- Holds the motor and encloses the gears that drive a toy car's rear axle.
- Datum: the axle's centre and the motor's front face. Positions are (rearward, up) in mm.
- Motor: at (-2.4, 14.5), 20.1 across and 15.1 over its flats, which stand upright. Front boss 6.15 x 1.7; its pinion is 5.75 over the tips.
- The axle gear, 18.9 across, has a 5.4 hub that turns in this part.
- Two gears, 15.9 across, turn on fixed 2 mm pins at (7.6, 8.7) and (6.5, 18.7). 
- A cover closes the case 11.6 from the motor's face and grips the pins' far ends. Two 2.3 mm thread-forming screws hold it, at (13.4, -7.2) and (-7.4, 24.4).
- Support: a post under (8.6, -10.8), 4.6 to the motor's side of the face, with a screw hole. Another post, 0.1 behind the motor, keeps it from backing out of this part.
- Axle torque: 134 N mm, both ways.
- 200,000 a year.

One moulding places the motor, the near ends of both pins and one of the axle gear's bearings, so on this side the gear centres don't depend on assembly. Acetal is slippery enough for the 5.4 mm hub to run directly in a 5.6 mm bore.

The box is 28.4 x 39.2 mm, with 1.2 mm walls and a 1.4 mm motor plate. It just clears the gears.

On the plate's far side stands a cradle 7 mm deep. Only its first 2.8 mm grips the motor; beyond that it opens, so the motor starts easily. The hole for the motor's boss is 6.25 mm, which also passes the pinion, already pressed on its shaft. A ring groove, 0.5 mm deep, faces the upper gear.

Axle torque tries to turn the case about the axle. A foot 8.6 mm behind it holds it with 134 / 8.6 = 16 N. The foot has an open-ended slot for its screw.

CAD program (FreeCAD, mm):

```python
"""Drive case: x is rearward, y is up, and z runs along the axle toward the motor, whose front face lies at z = -9."""

import math

import FreeCAD as App
import Part
from FreeCAD import Vector

WALL, DRAFT, PLAY = 1.4, 0.6, 0.2  # PLAY: across a moulded running fit, which is greased
SCREW_PILOT = 1.85
SCREW_CLEAR = 2.5
BOSS_D = 5
GATE_STUB = 0.5  # room for what a gate leaves standing
MESH_GAP = 0.05
# Gears: teeth, module, shift
MOTOR_PINION = (9, 0.5, 0.35)
PINION = (10, 0.5, 0.35)
DRIVE_WHEEL, AXLE_WHEEL = ((count, 0.5, -0.35) for count in (30, 36))
DRIVE_STAGES = [(PINION, AXLE_WHEEL), (PINION, DRIVE_WHEEL), (MOTOR_PINION, DRIVE_WHEEL)]  # from the output back to the motor
DRIVE_SECOND = (4.6, 7.2, 11.5)
GEAR_ROOM = 11.6
END_FLOAT = 0.15
PIN_D = 2
PIN_BOSS_D = 3.65
FIRST_PIN = -0.4
SECOND_PIN = 1.8
PIN_ROOM = 0.6  # beyond each pin's free end, as ISO 2338 lets its length vary by 0.5
DRIVE_GATE_R = 3.9
GATE_GROOVE_W = 2.4
MOTOR_D = 20.1
MOTOR_FLATS = 15.1
MOTOR_BOSS_D = 6.15
CRADLE_WALL = 1.1
CRADLE_GRIP = 2.8
CRADLE_L = 7
DRIVE_MOTOR, DRIVE_FACE, DRIVE_SECOND_ANGLE = (-2.4, 14.5), -9, 49
DRIVE_BOX = (-11.2, 17.2, -11, 28.2)
DRIVE_SCREWS = [(13.4, -7.2), (-7.4, 24.4)]
DRIVE_FOOT, AXLE_JOURNAL_D = (-4.4, 8.6), 5.4  # the foot's screw: z, then x


def slope(angle=DRAFT):
    return math.tan(math.radians(angle))


def peg(d, start, end, draft=DRAFT):
    """A round boss, pin or hole: d across at its start, narrowing toward its end."""
    start, end = Vector(*start), Vector(*end)
    way = end - start
    if draft:
        return Part.makeCone(d / 2, d / 2 - way.Length * slope(draft), way.Length, start, way)
    return Part.makeCylinder(d / 2, way.Length, start, way)


def pilot(start, end):
    """The pilot hole for a thread-forming screw."""
    return peg(SCREW_PILOT + 0.05, start, end)


def block(xs, ys, zs, draft=DRAFT):
    """A rib, pad or pocket: it has the given size at the first z, and narrows toward the second."""
    (x0, x1), (y0, y1), (z0, z1) = xs, ys, zs
    height, half = abs(z1 - z0), (y1 - y0) / 2
    e = height * slope(draft)
    wedge = Part.makeWedge(x0, 0, -half, -half + e, x0 + e, x1, height, half, half - e, x1 - e)
    turn = App.Rotation(Vector(1, 0, 0), 90 if z1 > z0 else -90)
    wedge.Placement = App.Placement(Vector(0, (y0 + y1) / 2, z0), turn)
    return wedge


def centres(pinion, wheel):
    """From a pinion to the wheel that it drives."""
    (pinion_teeth, module, pinion_shift), (wheel_teeth, _, wheel_shift) = pinion, wheel
    return module * ((pinion_teeth + wheel_teeth) / 2 + pinion_shift + wheel_shift) + MESH_GAP


def gear_train(motor, angle, stages, side):
    """Place of the second gear, the first gear and the motor pinion, from an output gear at the origin."""
    last, middle, top = (centres(*stage) for stage in stages)
    angle = math.radians(angle)
    second = (last * math.cos(angle), last * math.sin(angle))
    span = math.dist(second, motor)
    heading = math.atan2(motor[1] - second[1], motor[0] - second[0])
    heading += side * math.acos((middle**2 + span**2 - top**2) / (2 * middle * span))
    first = (second[0] + middle * math.cos(heading), second[1] + middle * math.sin(heading))
    return second, first, motor


DRIVE_TRAIN = gear_train(DRIVE_MOTOR, DRIVE_SECOND_ANGLE, DRIVE_STAGES, -1)


def can(grow, z0, z1, draft=0):
    """The outline of a 130 motor, flats on x, grown and drawn out from z0 to z1."""
    flat = MOTOR_FLATS / 2 + grow
    body = peg(MOTOR_D + 2 * grow, (0, 0, z0), (0, 0, z1), draft)
    return body.common(block((-flat, flat), (-MOTOR_D, MOTOR_D), (z0, z1), draft))


def motor_side(train, face, second_gear, gate_r):
    """What a gear case's motor plate carries, and what is cut from it: the motor's cradle, the seats of both pins and the gate stub's groove."""
    second, first, motor = train
    place = Vector(*motor, face)
    solids = [
        can(CRADLE_WALL + 0.05, 0, CRADLE_L, DRAFT).translated(place),
        peg(PIN_BOSS_D + 0.4, (*first, face), (*first, face - FIRST_PIN + PIN_ROOM + 1)),
        peg(PIN_BOSS_D + 0.05, (*second, face - WALL), (*second, face - second_gear[0] + END_FLOAT), 0.5),
    ]
    holes = [
        can(-0.045, 0, CRADLE_GRIP).translated(place),
        can(0.01, CRADLE_GRIP, CRADLE_L + 1, -DRAFT).translated(place),
        peg(MOTOR_BOSS_D + 0.1, (*motor, face), (*motor, face - WALL), 0),
        peg(MOTOR_BOSS_D + 0.7, (*motor, face), (*motor, face - 0.4), 45),  # lead-in for the pinion and the boss
    ]
    for p, depth in ((first, FIRST_PIN), (second, SECOND_PIN)):
        holes.append(peg(PIN_D + 0.03, (*p, face - GEAR_ROOM + 2), (*p, face - depth + PIN_ROOM), 0))
    mouth, floor = (*first, face - WALL), (*first, face - WALL + GATE_STUB)
    holes.append(peg(2 * gate_r + GATE_GROOVE_W, mouth, floor, 0).cut(peg(2 * gate_r - GATE_GROOVE_W, mouth, floor, 0)))
    return solids, holes


def rounded_outline(r, z):
    """The drive box's outline at height z, with corners of radius r about fixed centres."""
    x0, x1, y0, y1 = DRIVE_BOX
    corners = [(x1 - 3.8, y1 - 3.8), (x0 + 3.8, y1 - 3.8), (x0 + 3.8, y0 + 3.8), (x1 - 3.8, y0 + 3.8)]
    ways = [(1, 0), (0, 1), (-1, 0), (0, -1)]
    edges = []
    for k, (x, y) in enumerate(corners):
        (px, py), (ux, uy) = corners[k - 1], ways[k]
        start = Vector(x + r * ux, y + r * uy, z)
        edges.append(Part.makeLine(Vector(px + r * ux, py + r * uy, z), start))
        vx, vy = ways[(k + 1) % 4]
        middle = Vector(x + r * (ux + vx) * math.sqrt(0.5), y + r * (uy + vy) * math.sqrt(0.5), z)
        edges.append(Part.Arc(start, middle, Vector(x + r * vx, y + r * vy, z)).toShape())
    return Part.Wire(edges)


def drive_box(inset, z0, z1, draft=DRAFT):
    r = 3.8 - inset
    return Part.makeLoft([rounded_outline(r, z0), rounded_outline(r - (z1 - z0) * slope(draft), z1)], True, True)


rim, plate = DRIVE_FACE - GEAR_ROOM, DRIVE_FACE - WALL
solids, holes = motor_side(DRIVE_TRAIN, DRIVE_FACE, DRIVE_SECOND, DRIVE_GATE_R)
(foot_z, foot_x), bottom = DRIVE_FOOT, DRIVE_BOX[2] + 0.2

solids.append(peg(AXLE_JOURNAL_D + 2.6, (0, 0, DRIVE_FACE), (0, 0, DRIVE_FACE + 0.8)))
solids += [peg(BOSS_D + 0.6, (*p, plate), (*p, rim)) for p in DRIVE_SCREWS]
# the foot, slotted for its screw
solids.append(block((foot_x - BOSS_D / 2, foot_x + BOSS_D / 2), (bottom, bottom + WALL), (DRIVE_FACE, foot_z + 3)))
holes.append(block((foot_x - SCREW_CLEAR / 2 - 0.05, foot_x + SCREW_CLEAR / 2 + 0.05), (bottom - 1, bottom + 3), (foot_z + 3, foot_z - SCREW_CLEAR / 2)))
holes.append(peg(AXLE_JOURNAL_D + PLAY, (0, 0, plate), (0, 0, DRIVE_FACE + 0.8), 0))
holes += [pilot((*p, rim), (*p, plate)) for p in DRIVE_SCREWS]

case = drive_box(0, rim, DRIVE_FACE).cut(drive_box(1.2, rim, plate))
case = case.fuse(solids).removeSplitter()
case = case.cut(holes).removeSplitter()

result = case
Part.show(result)
```
